- Upper main contact of a 35 kV drop-out fuse: takes 200 A from the fuse tube's cap and holds the cap in place.
- Datum: the insulator's upper end face and axis.
- Feed: tinned copper strap, outer face 9 mm outside the end face, two M8 bolts at 166 and 187 mm from the axis.
- Cap: 264 mm from the axis, tip 13 mm inside the end face. Nose 23 mm across, domed to a 16 mm radius, with a 13 mm flat. It swings in toward the insulator.
- Behind the leaf, in line with the cap: a coil spring 14 mm across, which puts 65 N on the cap, guided by an M5 screw whose head, 9 × 1 mm, is on the cap's side.
- Hood around it: 43 mm between side walls.
- Wind and weight pull the cap sideways with roughly 11 N. It must leave freely when the tube sinks along its own axis.
- Outdoors, warm in service; 3,000 a year.

Copper conducts well but relaxes when warm, so the leaf only carries current and gives shape to the seat, while the steel spring supplies the force. Half-hard strip of 38 × 1.5 mm has 57 mm², or 200 / 57 = 3.5 A/mm², and leaves 2.5 mm to each wall of the hood. Silver plating keeps the joint good outdoors.

The seat is an embossed cone, 22 mm at the rim and 4.5 mm deep, with walls at 45 degrees. The dome rests in its rim, 3 mm deep. At that slope the sideways hold is about equal to the spring's push, well above 11 N, yet a cap that sinks straight back slips out 3 mm after the leaf stops following it. The screw's head sits on the floor, 0.5 mm clear of the cap.

Beyond the seat the leaf turns up 30 degrees as a ramp, so the arriving cap lifts it. Two bends bring the seat 25 mm inward from the foot.

Pressing suits the part, because the cone has to be drawn with a punch and die anyway.

The part in build123d (millimetres):

```python
"""Contact leaf."""

from math import cos, radians, sin
from build123d import *

STANDOFF = 264  # insulator's axis to the tube's
CLEAR = {3: 3.1, 5: 5.5, 8: 9}
ARM_T = 6
ARM_HOLES = (166, 187)
STRAP_T = 3
SEAT = ARM_T + STRAP_T  # outer face of the strap
LEAF_T = 1.5
HOOD_Z = (156, 291)
LEAF_W, LEAF_R, LEAF_TIP_R, LEAF_FACE, LEAF_KNEES, LEAF_RAMP, RAMP_ANGLE = 38, 3, 15, -16, (204, 246, 287), 29, 30
SOCKET_D, SOCKET_H = 13, 4.5  # holds the cap with 60 N against 11 of wind and weight
LOW = (Align.CENTER, Align.CENTER, Align.MIN)


def polar(start, length, angle):
    return start[0] + length * cos(radians(angle)), start[1] + length * sin(radians(angle))


def beside(points, gap):
    """The corners of a line that runs that far to the left of another."""
    left = [(Vector(b) - Vector(a)).normalized().rotate(Axis.Z, 90) for a, b in zip(points, points[1:])]
    return [Vector(p) + (a + b) * gap / (1 + a.dot(b)) for p, a, b in zip(points, [left[0], *left], [*left, left[-1]])]


def strip(plane, points, thickness, radius, width):
    """Sheet bent along a centre line, with that inside radius."""
    left, right = beside(points, thickness / 2), beside(points, -thickness / 2)
    with BuildPart() as sheet:
        with BuildSketch(plane) as section:
            Polygon(*right, *reversed(left), align=None)
            for i in range(1, len(points) - 1):
                turns_left = (left[i] - left[i - 1]).cross(left[i + 1] - left[i]).Z > 0
                for corner, inside in ((left[i], turns_left), (right[i], not turns_left)):
                    fillet(section.vertices().sort_by_distance(corner)[0], radius if inside else radius + thickness)
        extrude(amount=width / 2, both=True)
    return sheet.part


def corners(part, thickness, axis, end):
    """The edges through the sheet at one end of a piece."""
    short = part.edges().filter_by(GeomType.LINE).filter_by(lambda e: abs(e.length - thickness) < 1e-3)
    return short.group_by(axis)[end]


foot, face = SEAT + LEAF_T / 2, LEAF_FACE + LEAF_T / 2
path = [(foot, HOOD_Z[0]), *zip((foot, face, face), LEAF_KNEES)]
with BuildPart() as leaf:
    add(strip(Plane.XZ, [*path, polar(path[-1], LEAF_RAMP, 90 - RAMP_ANGLE)], LEAF_T, LEAF_R, LEAF_W))
    fillet(corners(leaf, LEAF_T, Axis.Z, -1), LEAF_TIP_R)
    for x, mode in ((LEAF_FACE + LEAF_T, Mode.ADD), (LEAF_FACE, Mode.SUBTRACT)):  # embossed socket for the cap
        with Locations(Plane.YZ.offset(x)), Locations((0, STANDOFF)):
            Cone(SOCKET_D / 2 + SOCKET_H, SOCKET_D / 2, SOCKET_H, align=LOW, mode=mode)
    with Locations(Plane.YZ):
        with Locations([(0, z) for z in ARM_HOLES]):
            Hole(CLEAR[8] / 2)
        with Locations((0, STANDOFF)):
            Hole(CLEAR[5] / 2)

result = leaf.part
```
